In a double-acting air cylinder this part turns pressure into rod force: 1,338 N one way and 1,142 N the other, at 10 bar.

It must suit:
- an anodised aluminium bore of 41.28 mm, which bare metal must not touch;
- an O-ring of 34.52 × 3.53 mm, and a split nylon guide band, 41.15 mm outside, 1.55 mm thick and 3.1 mm wide;
- a rod 15.83 mm across with a square shoulder, then a 3/8-24 UNF tail 13.5 mm long that must not stand out at the back;
- a rubber stop ring on each face, 19.2 mm inside, 29 mm outside and 3 mm thick, to be held central.

Between the two stop rings there is room for 14 mm at most. No air may leak along the rod's thread. Yearly need: 1,000.

Length is what costs here, so I use one O-ring for both directions and one guide band. Three lands of 1.4 mm, a 3.4 mm band groove and a 4.8 mm seal groove add up to 12.4 mm.

The rim is 40.7 mm across. Even with the band pressed to one side it stays about 0.2 mm off the bore, so 6061 aluminium is safe and light. The seal groove's floor is 35.1 mm, which squeezes the cord by 0.44 mm, about 12%.

A hub on each face, 19.0 mm across and 1.4 mm high, centres the stop ring and stays below its surface. In the front hub a recess of 15.88 mm, 1.6 mm deep, centres the rod, since a thread alone would not. The thread behind it is 13.6 mm long and just covers the tail; anaerobic adhesive locks and seals it. Everything round is turned from bar in one chucking.

The part in OpenSCAD (millimetres):

```openscad
// Piston.

$fn = 180;

EDGE = 0.4;  // broken edges
ROD_THREAD = 9.53;
ROD_BORE = 15.88;
PISTON_GROOVE_D = 35.1;
PISTON_GROOVE_W = 4.8;
BUMPER_ID = 19.2;
PISTON_D = 40.7;  // only the wear band touches the bore
PISTON_T = 12.4;
HUB_D = BUMPER_ID - 0.2;  // each hub centres a bumper
HUB_H = 1.4;
PISTON_LAND = 1.4;  // each side of the grooves
BAND_ID = 38.05;
BAND_GROOVE_W = 3.4;
PILOT_DEPTH = 1.6;  // recess that centres the piston on the rod
PISTON_L = PISTON_T + 2 * HUB_H;
BAND_GROOVE_Z = HUB_H + PISTON_LAND;
PISTON_GROOVE_Z = BAND_GROOVE_Z + BAND_GROOVE_W + PISTON_LAND;

module profile() {
    difference() {
        polygon([
            [ROD_THREAD / 2, 0],
            [HUB_D / 2 - EDGE, 0],
            [HUB_D / 2, EDGE],
            [HUB_D / 2, HUB_H],
            [PISTON_D / 2 - EDGE, HUB_H],
            [PISTON_D / 2, HUB_H + EDGE],
            [PISTON_D / 2, HUB_H + PISTON_T - EDGE],
            [PISTON_D / 2 - EDGE, HUB_H + PISTON_T],
            [HUB_D / 2, HUB_H + PISTON_T],
            [HUB_D / 2, PISTON_L - EDGE],
            [HUB_D / 2 - EDGE, PISTON_L],
            [ROD_BORE / 2 + EDGE, PISTON_L],
            [ROD_BORE / 2, PISTON_L - EDGE],
            [ROD_BORE / 2, PISTON_L - PILOT_DEPTH],
            [ROD_THREAD / 2, PISTON_L - PILOT_DEPTH]
        ]);
        translate([BAND_ID / 2, BAND_GROOVE_Z])
            square([PISTON_D, BAND_GROOVE_W]);
        translate([PISTON_GROOVE_D / 2, PISTON_GROOVE_Z])
            square([PISTON_D, PISTON_GROOVE_W]);
    }
}

rotate_extrude()
    profile();
```
